A bearing eye in a robot's arm linkage needs a cover that keeps cardboard dust out and grease in. Measure from the eye's outer face.

The eye is cast, 76 mm across at its middle and, by its draft, 74.8 mm at its face, bored 55 mm, with four M4 threads on a 64 mm circle at 45°. The bearing lies 5 mm down the bore and is already set by its locknut, so the cover must not touch it. The nut is 45 mm across and stands 4 mm out of the face; the pin's end stands out 6 mm. Both turn against the eye. A wall of the arm passes 32 mm from the face. There is no load except knocks. One per robot, 200 a year.

Nut and pin turn inside the cover, so it needs a crown over them instead of a flat disc. It is turned from 6061-T6, which is light and quick to cut, and then painted, with the spigot and the flange's underside masked. The spigot has only 0.02 mm of room at each side, and a coat of 0.05 mm would keep it out of the bore.

A spigot of 54.96 mm centres it in the 55 mm bore. It is 3 mm long and so stops 2 mm short of the bearing. The room inside is 47 mm wide and reaches 7 mm above the face. That leaves 1 mm round the nut and 1 mm over the pin. Crown wall and roof are 3 mm thick, and the top is 10 mm from the face, far from the arm's wall.

The flange is 75 mm across, which is 0.1 mm past the edge of the eye's face all round and does no harm, and 4 mm thick. That takes the full countersink of the M4 screws, so no heads stand out. Each countersink stays 1 mm clear of the crown.

The model, in FreeCAD:

```python
"""Link cap."""

import math
import FreeCAD as App
import Part
from FreeCAD import Vector


def polar(radius, angle, centre=(0, 0)):
    return (centre[0] + radius * math.cos(math.radians(angle)), centre[1] + radius * math.sin(math.radians(angle)))


def bolt_circle(diameter, count, start=0, centre=(0, 0)):
    return [polar(diameter / 2, start + k * 360 / count, centre) for k in range(count)]


CLEAR = {3: 3.4, 4: 4.5, 5: 5.5, 6: 6.6, 8: 9, 10: 11, 12: 13.5, 16: 17.5}
SUNK = 2.24  # head of an ISO 10642 screw, in thread diameters
PLAY = 0.04  # of a pilot in its bore, taken off the pilot
LINK_BEARING_D = 55
EYE_D = 76
EYE_W = 46
PIN_END = 52
CAP_T = 4
LINK_CAP_SCREWS = bolt_circle(64, 4, 45)


def chamfered(profile):
    """A profile of (radius, z), with the corners cut that name a chamfer as their third size."""
    points = []
    for before, point, after in zip(profile[-1:] + profile[:-1], profile, profile[1:] + profile[:1]):
        if len(point) == 2:
            points.append(point)
        else:
            points += [tuple(p + (q - p) * point[2] / math.dist(point[:2], other[:2]) for p, q in zip(point[:2], other)) for other in (before, after)]
    return points


def turn(profile):
    """Revolves a profile about the Z axis."""
    points = [Vector(r, 0, z) for r, z in chamfered(profile)]
    half = Part.Face(Part.makePolygon(points + points[:1]))
    return half.revolve(Vector(0, 0, 0), Vector(0, 0, 1), 360)


def countersink(shape, z, points, size, depth):
    """Cuts countersunk holes down from a face at height z."""
    radius = CLEAR[size] / 2
    lead = SUNK * size / 2 - radius
    hole = turn([(0, 0), (radius + lead, 0), (radius, -lead), (radius, -depth), (0, -depth)])
    return shape.cut([hole.translated(Vector(x, y, z)) for x, y in points])


EYE_SPIGOT, CAP_ROOF = 3, PIN_END - EYE_W + 1  # of an eye's cap


def eye_cap(outer, bore, crown, room):
    """Its crown covers the locknut."""
    return [
        (room / 2, -EYE_SPIGOT),
        ((bore - PLAY) / 2, -EYE_SPIGOT, 0.5),
        ((bore - PLAY) / 2, 0),
        (outer / 2, 0),
        (outer / 2, CAP_T, 0.5),
        (crown / 2, CAP_T),
        (crown / 2, CAP_ROOF + 3, 1),
        (0, CAP_ROOF + 3),
        (0, CAP_ROOF),
        (room / 2, CAP_ROOF),
    ]


LINK_CAP = eye_cap(EYE_D - 1, LINK_BEARING_D, 53, 47)

cap = turn(LINK_CAP)
cap = countersink(cap, CAP_T, LINK_CAP_SCREWS, 4, CAP_T)

result = cap
Part.show(result)
```
